If a survey boat's hull floods, buoyancy in the last compartment of each float must help hold the stern up. Design that buoyancy piece; 120 are needed a year.

Datum: the float's centreline, the keel's underside (z = 0) and the aft face of a cross bulkhead.

- At least 0.7 litre, permanently closed to water.
- It is glued to the bulkhead, which has a window ±65 mm wide from z 45 to 112, and is lowered into the hull with it.
- The transom's inside is 85 mm aft. In plan its corners are rounded by about 45 mm.
- The float's sides are at least ±91 mm apart above z 65. Below that the bilge curves in to a vee.
- A drain block stands on the transom up to z 30, and water must reach it.
- A printed socket starts at z 134 above.

Closed-cell foam keeps its lift even when damaged, which a sealed box would not. I rout the block from a slab, as one section 62 mm long.

It is 164 mm wide and runs from z 45 to 128. That leaves 6 mm under the socket and keeps the bilge and the drain free. The lower corners are cut at 45° and rounded to follow the bilge, so the block goes down with its bulkhead without catching.

The length stops 23 mm short of the transom, because less than 10 mm further aft the rounded corners of the float would meet the block's sides. The volume is 12,780 mm² × 62 mm = 0.79 litre. Around the bulkhead's window, 17 mm at each side and 16 mm above remain for glue.

The part in build123d (millimetres):

```python
"""Stern foam."""

import math
from build123d import *

HALF_BEAM = 289
DECK_Z, CREASE_Z, SHOULDER_Y = 214, 160, 195
DEADRISE = 30
STERN_FOAM = (62, 45, 128)
FOAM_HALF, FOAM_FOOT, FOAM_EAVE_Z, FOAM_STEP_Y = 82, 56, 165, 14
SHOULDER_ANGLE = math.degrees(math.atan2(DECK_Z - CREASE_Z, HALF_BEAM - SHOULDER_Y))


def tan(degrees):
    return math.tan(math.radians(degrees))


def sin(degrees):
    return math.sin(math.radians(degrees))


def outline(corners, z=0):
    """A flat face through counter-clockwise corners (x, y, radius)."""
    arcs, edges = [], []
    for k, (x, y, r) in enumerate(corners):
        here = Vector(x, y, z)
        back, on = ((Vector(*corners[j % len(corners)][:2], z) - here).normalized() for j in (k - 1, k + 1))
        half = back.get_angle(on) / 2
        arcs.append((here + back * (r / tan(half)), here + (back + on).normalized() * (r / sin(half) - r), here + on * (r / tan(half))))
    for k, arc in enumerate(arcs):
        if corners[k][2]:
            edges.append(Edge.make_three_point_arc(*arc))
        edges.append(Edge.make_line(arc[2], arcs[(k + 1) % len(arcs)][0]))
    return Face(Wire(edges))


def foam_block(length, low, high, step_z=None):
    """Across the starboard float: x outboard from its centreline, y up from the keel's underside, z aft from the middle of the block's length, so the bulkhead's aft face is at z = -31.
    This block ends below the socket; taller ones further forward reach up to the deck. With them, 17 litres in all, the boat floats upright when flooded, with its payload."""
    knee = low + (FOAM_HALF - FOAM_FOOT) * tan(DEADRISE + 15)
    ridge = FOAM_HALF - (high - FOAM_EAVE_Z) / tan(SHOULDER_ANGLE)
    if high < FOAM_EAVE_Z:
        top = [(FOAM_HALF, high, 15), (-FOAM_HALF, high, 15)]
    elif step_z:
        top = [(FOAM_HALF, FOAM_EAVE_Z, 15), (FOAM_STEP_Y, high - (FOAM_STEP_Y - ridge) * tan(SHOULDER_ANGLE), 5), (FOAM_STEP_Y, step_z, 11), (-FOAM_HALF, step_z, 5)]
    else:
        top = [(FOAM_HALF, FOAM_EAVE_Z, 15), (ridge, high, 50), (-FOAM_HALF, high, 5)]
    with BuildPart() as block:
        extrude(outline([(-FOAM_HALF, knee, 30), (-FOAM_FOOT, low, 20), (FOAM_FOOT, low, 20), (FOAM_HALF, knee, 30), *top]), length / 2, both=True)
    return block.part


result = foam_block(*STERN_FOAM)
```
